This part stops a drone's 3 kg battery as it slides home, and carries the connector's socket and a spring plunger. Datum: the battery's flat front face at home, the aircraft's centreline and the frame plate's top. The plate has 3.4 mm holes 41 and 72.5 mm aside, 4.5 and 11.5 mm ahead. The socket, 30 x 14 mm, is centred 58 mm aside and 34 mm up. It floats on two rubber grommets, 22 mm above and below, with 6 mm bores and 5.5 mm length; their front ends lie 10.7 mm ahead. Its face, 1.6 mm ahead, must not touch the battery's plug, which projects 1.2 mm. So do a bezel round the plug, 22 mm wide and 40 mm high, and the case's side walls, from 74.5 mm aside; the flat face begins 5.2 mm up. The plunger lies 31 mm aside and 13 mm up: head 9.2 mm, stem 4 mm. Its 55 N spring seats 25 mm ahead, and a clip on the stem stops 27.5 mm ahead. One per aircraft, 100 a year.

Stop, floating mount and spring well crowd into one small space, so I print them as one piece in nylon.

A 4 mm wall stands 10.7 mm ahead of the battery, with a 32 x 16 mm opening that gives the socket 1 mm all round to float. Two 6 mm bosses carry its grommets. Two 3 mm cheeks beside the opening reach back to the datum at their feet and stop the battery there, so 0.4 mm remains between socket and plug and the contacts carry no stopping load.

The plunger's well has a 9.6 mm bore, about 2 mm of wall and a 2.5 mm floor between spring and clip. It grows from the foot. There its 55 N acts 13 mm above the plate, a moment of 0.7 N m; at the socket's height it would be 1.9 N m and would bend the wall.

Four screws from below enter pilots 9 mm deep. The foot is 10.5 mm high, which leaves 1.5 mm over them.

The model, in FreeCAD:

```python
"""Battery dock. A wall between two cheeks, which stop the battery before the connector's faces meet. The ejector's well lies on its foot, so the spring doesn't bend the wall.
x points to the aircraft's left from its centreline, y rearward, and z up from the frame plate's top; the battery's flat face at home lies at y = -100.3."""

import FreeCAD as App
import Part
from FreeCAD import Vector

SIDES = (1, -1)
TAPPING_PILOT = 2.3
ARM_Z = 283
PLATE_T, FRAME_GAP = 2, 32
CEILING_Z = ARM_Z + FRAME_GAP / 2
TOP_Z = CEILING_Z + PLATE_T
PACK_Z = 305
PACK_H = 60
PACK_FRONT = -101.5
PACK_RIM = 1.2
PACK_FACE_Y = PACK_FRONT + PACK_RIM
PLUG_X = 58
PLUG_SIZE = (14, 30)
EAR_T = 2.5
DOCK_Y, DOCK_T, DOCK_H, DOCK_SCREWS = -111, 4, 64, [(x, y) for x in (41, 72.5) for y in (-104.8, -111.8)]
DOCK_PILOT_L = 9
PRINTED_WALL = 1.5
FLOAT_Y = 22
FLOAT_BOSS_D = 6
FLOAT_LIP = 1.5
EJECTOR_X, EJECTOR_Z, EJECTOR_STROKE = 31, 314, 4  # it bears on the battery's panel at a case screw


def prism(points, way):
    """A polygon extruded along way."""
    return Part.Face(Part.makePolygon(points + points[:1])).extrude(way)


def blind(point, way, diameter, depth):
    """The cylinder that cuts a blind hole that enters at point."""
    return Part.makeCylinder(diameter / 2, depth, point, way)


FLOAT_L = EAR_T + 2 * FLOAT_LIP
EJECTOR_D = 9.2
EJECTOR_HEAD_L = 9
EJECTOR_SPRING_L = 16
EJECTOR_STEM_D = 4
WELL_FLOOR_T = 2.5
WELL_FLOOR = EJECTOR_HEAD_L + EJECTOR_SPRING_L
EJECTOR_CLIP = WELL_FLOOR + WELL_FLOOR_T + EJECTOR_STROKE

z, well_z, foot = PACK_Z + PACK_H / 2 - TOP_Z, EJECTOR_Z - TOP_Z, DOCK_PILOT_L + PRINTED_WALL
(inner, _), (outer, _) = DOCK_SCREWS[::2]
front, up = Vector(0, -1, 0), Vector(0, 0, 1)
bosses = [Vector(PLUG_X, DOCK_Y + FLOAT_L, z + s * FLOAT_Y) for s in SIDES]
tip = Vector(EJECTOR_X, PACK_FACE_Y, well_z)

wall = [(inner - 4.5, 0), (outer + 4, 0), (outer + 4, foot), (PLUG_X + 12, foot + 7), (PLUG_X + 12, DOCK_H), (inner - 4.5, DOCK_H)]
dock = prism([Vector(px, DOCK_Y, pz) for px, pz in wall], front * DOCK_T)

solids = []
cheek = [(DOCK_Y, 0), (PACK_FACE_Y, 0), (PACK_FACE_Y, foot), (PACK_FACE_Y - 2.5, foot + 2.5), (DOCK_Y + 3, DOCK_H), (DOCK_Y, DOCK_H)]
for s, edge in zip(SIDES, (outer + 4, EJECTOR_X)):
    solids.append(prism([Vector(PLUG_X + s * 10.5 - 1.5, py, pz) for py, pz in cheek], Vector(3, 0, 0)))
    left, right = sorted((PLUG_X + s * 9, edge))
    solids.append(Part.makeBox(right - left, PACK_FRONT - 0.3 - DOCK_Y, foot, Vector(left, DOCK_Y, 0)))
solids += [blind(boss, front, FLOAT_BOSS_D, FLOAT_L) for boss in bosses]
solids.append(blind(tip + front * 2, front, EJECTOR_D + 4.5, WELL_FLOOR + WELL_FLOOR_T - 2))
dock = dock.multiFuse(solids).removeSplitter()

# the plug's slot
r = (PLUG_SIZE[0] + 2) / 2
h = (PLUG_SIZE[1] + 2) / 2
a = Vector(PLUG_X + r, DOCK_Y, z - h + r)
b = Vector(PLUG_X + r, DOCK_Y, z + h - r)
c = Vector(PLUG_X - r, DOCK_Y, z + h - r)
d = Vector(PLUG_X - r, DOCK_Y, z - h + r)
slot = Part.Wire([
    Part.LineSegment(a, b).toShape(),
    Part.Arc(b, Vector(PLUG_X, DOCK_Y, z + h), c).toShape(),
    Part.LineSegment(c, d).toShape(),
    Part.Arc(d, Vector(PLUG_X, DOCK_Y, z - h), a).toShape(),
])

cuts = [Part.Face(slot).extrude(front * DOCK_T)]
cuts += [blind(boss, front, TAPPING_PILOT, FLOAT_L + DOCK_T) for boss in bosses]
cuts += [blind(tip, front, EJECTOR_D + 0.4, WELL_FLOOR), blind(tip, front, EJECTOR_STEM_D + 0.4, EJECTOR_CLIP)]
cuts += [blind(Vector(x, y, 0), up, TAPPING_PILOT, DOCK_PILOT_L) for x, y in DOCK_SCREWS]
for tool in cuts:
    dock = dock.cut(tool)

result = dock.removeSplitter()
Part.show(result)
```
